- Hoop that holds a rover's 1 mm skins to the left frame rail. x is from the centreline; s runs along the skin's outside from the chin. In mm.
- Skin line: 40 straight, R228 through 117°, 4 straight, R1130 through 38°, 4 straight, R228 through 107°, 48 straight.
- Rail ends: two M3 threads each, at x 107 and 118, s 260.5 and 1508. Their heads must not touch the skin.
- Roof, often removed: M3 screws 47 each side of s = 338 + 116k (k = 0 to 4) at x 100.5, and of s = 966.6 + 116k at x 95.
- Tail and belly, seldom removed: M3 at x 95, s 1496.6; at x 107.5, s 22, 1675 and 1715.
- Nose: an M3 stud at x 107.5, s 56; elastic sealant bonds the rest of its skin to the hoop.
- Carries half of a 25 N roof. Snow, −40 °C. One a year.

All the screws lie between x 95 and 118, so one strip 35 mm wide, centred at 107.5, takes them with metal to spare at both edges. It is 3 mm 5052 sheet, laser-cut and then rolled to follow the inside of the skin. It stops 8 mm short of each end of the skin line. One continuous strip keeps nose, roof and tail in line with each other.

The roof comes off often, and 3 mm of soft aluminium gives an M3 screw only six turns of thread. Those twenty holes are therefore 4.2 mm, for steel clinch nuts. The four screws of tail and belly are seldom undone, so they go into threads in the strip itself.

The four rail-end holes are countersunk from outside, which lets the skin lie flat over the heads. A 4 mm hole takes the nose's stud. The threads and countersinks are made after rolling, in a jig.

The model, in CadQuery:

```python
"""Left rib. x = 0 is its middle, 107.5 from the centreline; y = z = 0 is the centre of the nose's R228 arc, and z is up."""

from math import cos, degrees, radians, sin
import cadquery as cq

SKIN_T = 1
PLATE_T = 3
CLEAR = {2.5: 2.9, 3: 3.4, 4: 4.5, 5: 5.5, 8: 8.4, 12: 12.4, 16: 16.4}
CLINCH_NUT = {3: (6.3, 1.5, 4.2, 0.9), 5: (8.7, 2, 6.4, 0.9)}  # body across and high, shank across and long
CSK_D = 6.72  # ISO 10642 M3
NOSE_R = 228
ROOF_R, ROOF_ANGLE = 1130, 19
CHIN_ANGLE, CHIN_LIP = 46, 40
TAIL_ANGLE, TAIL_LIP = 36, 48
ROLL_FLAT = 4  # a flat between two rolled radii
TAIL_W = 250
RIB_W = 35
RIB_END = 8
LIP_SCREW, SKIN_STUD = 22, 56  # from the ends of the hull line
SKIN_HOLE_D = 4
PANEL_L = 200
PANEL_ROWS, PANEL_FIRST, PANEL_PITCH, PANEL_GAP = 5, 115, 116, 1
PANEL_HOLE_X, PANEL_HOLE_Y = 95, 47
RAIL = 25
RAIL_END_SCREWS = 11
RAIL_X = (TAIL_W - RAIL) / 2
RIB_X = (TAIL_W - RIB_W) / 2
HULL_RUNS = [(CHIN_LIP, 0), (NOSE_R * radians(CHIN_ANGLE + 90 - ROOF_ANGLE), NOSE_R), (ROLL_FLAT, 0), (ROOF_R * radians(2 * ROOF_ANGLE), ROOF_R),
             (ROLL_FLAT, 0), (NOSE_R * radians(90 - ROOF_ANGLE + TAIL_ANGLE), NOSE_R), (TAIL_LIP, 0)]  # length, radius
KNOTS = [sum(length for length, _ in HULL_RUNS[:n + 1]) for n in range(len(HULL_RUNS))]
HULL_END = KNOTS[-1]
NOSE_TIP = CHIN_LIP + NOSE_R * radians(CHIN_ANGLE)
ROOF_TOP = (KNOTS[2] + KNOTS[3]) / 2
FRONT_ROWS = [NOSE_TIP + PANEL_FIRST + k * PANEL_PITCH for k in range(PANEL_ROWS)]
BACK_ROWS = [2 * ROOF_TOP - row for row in reversed(FRONT_ROWS)]
TAIL_SEAM = KNOTS[-2] + 2
TAIL_JOINT = BACK_ROWS[-1] + PANEL_PITCH / 2
RAIL_END_ANGLE = 9.4  # where the rail's middle meets the rib
SIDES = (-1, 1)


def polar(radius, angle):
    return cq.Vector(radius * cos(radians(angle)), radius * sin(radians(angle)))


def hull_point(station, depth=0):
    """Point (y, z from the nose's centre) and angle of the outward normal, station mm along the skin from the chin."""
    angle = 180 + CHIN_ANGLE
    point = polar(NOSE_R, angle) + polar(CHIN_LIP, angle + 90)
    for length, radius in HULL_RUNS:
        run = min(station, length)
        if radius:
            turned = angle - degrees(run / radius)
            point += polar(radius, turned) - polar(radius, angle)
            angle = turned
        else:
            point += polar(run, angle - 90)
        station -= run
    point -= polar(depth, angle)
    return (point.x, point.y), angle


def on_hull(station, depth=0):
    """A workplane on the skin, with z pointing out of the hull."""
    (y, z), angle = hull_point(station, depth)
    normal = polar(1, angle)
    return cq.Workplane(cq.Plane(origin=(0, y, z), xDir=(1, 0, 0), normal=(0, normal.x, normal.y)))


def hull_band(start, end, depth, thick):
    """The section of a sheet that lies between two depths under the skin."""
    stops = [start, *KNOTS[:-1], end]
    runs = [(a, b, radius) for a, b, (_, radius) in zip(stops, stops[1:], HULL_RUNS)]
    back = [(b, a, radius) for a, b, radius in reversed(runs)]
    section = cq.Workplane("YZ").moveTo(*hull_point(start, depth + thick)[0])
    for line, level in ((runs, depth), (back, depth + thick)):
        section = section.lineTo(*hull_point(line[0][0], level)[0])
        for a, b, radius in line:
            middle, stop = hull_point((a + b) / 2, level)[0], hull_point(b, level)[0]
            section = section.threePointArc(middle, stop) if radius else section.lineTo(*stop)
    return section.close()


PANEL_X = (PANEL_L + PANEL_GAP) / 2
PANELS = [(row, side) for row in FRONT_ROWS for side in SIDES] + [(row, 0) for row in BACK_ROWS]  # station, side
PANEL_SCREW_SPOTS = [(row + edge * PANEL_HOLE_Y, x) for row, side in PANELS for edge in SIDES
                     for x in ((side * PANEL_X, side * (PANEL_X - PANEL_HOLE_X)) if side else (-PANEL_HOLE_X, PANEL_HOLE_X))]
RAIL_END_STATIONS = (NOSE_TIP + NOSE_R * radians(RAIL_END_ANGLE), 2 * ROOF_TOP - NOSE_TIP - NOSE_R * radians(RAIL_END_ANGLE))
LIP_STATIONS = (LIP_SCREW, HULL_END - LIP_SCREW)
TAIL_SCREW_STATION = TAIL_SEAM - 16
TAIL_TOP_SPOTS = [(TAIL_JOINT + 8, side * PANEL_HOLE_X) for side in SIDES]


def over_rib(side, spots=PANEL_SCREW_SPOTS):
    """Those of the spots that lie over the rib on that side (1 is left), with x measured from its middle."""
    return [(station, x - side * RIB_X) for station, x in spots if abs(x - side * RIB_X) < RIB_W / 2]


def rib_threads(side):
    """Tapped holes of a side rib, for the tail and the belly; the roof's screws go into clinch nuts."""
    return over_rib(side, TAIL_TOP_SPOTS) + [(station, 0) for station in (*LIP_STATIONS, TAIL_SCREW_STATION)]


RIB_SINKS = [(RAIL_X - RIB_X + end * RAIL_END_SCREWS / 2, 0) for end in SIDES]


def drill(body, spots, diameter):
    for station, x in spots:
        body = body.copyWorkplane(on_hull(station)).pushPoints([(x, 0)]).hole(diameter, 5)
    return body


rib = hull_band(RIB_END, HULL_END - RIB_END, SKIN_T, PLATE_T).extrude(RIB_W / 2, both=True)
rib = drill(rib, rib_threads(1), 3)
rib = drill(rib, over_rib(1), CLINCH_NUT[3][2])
rib = drill(rib, [(SKIN_STUD, 0)], SKIN_HOLE_D)
for station in RAIL_END_STATIONS:
    rib = rib.copyWorkplane(on_hull(station, SKIN_T)).pushPoints(RIB_SINKS).cskHole(CLEAR[3], CSK_D, 90, 5)

result = rib
```
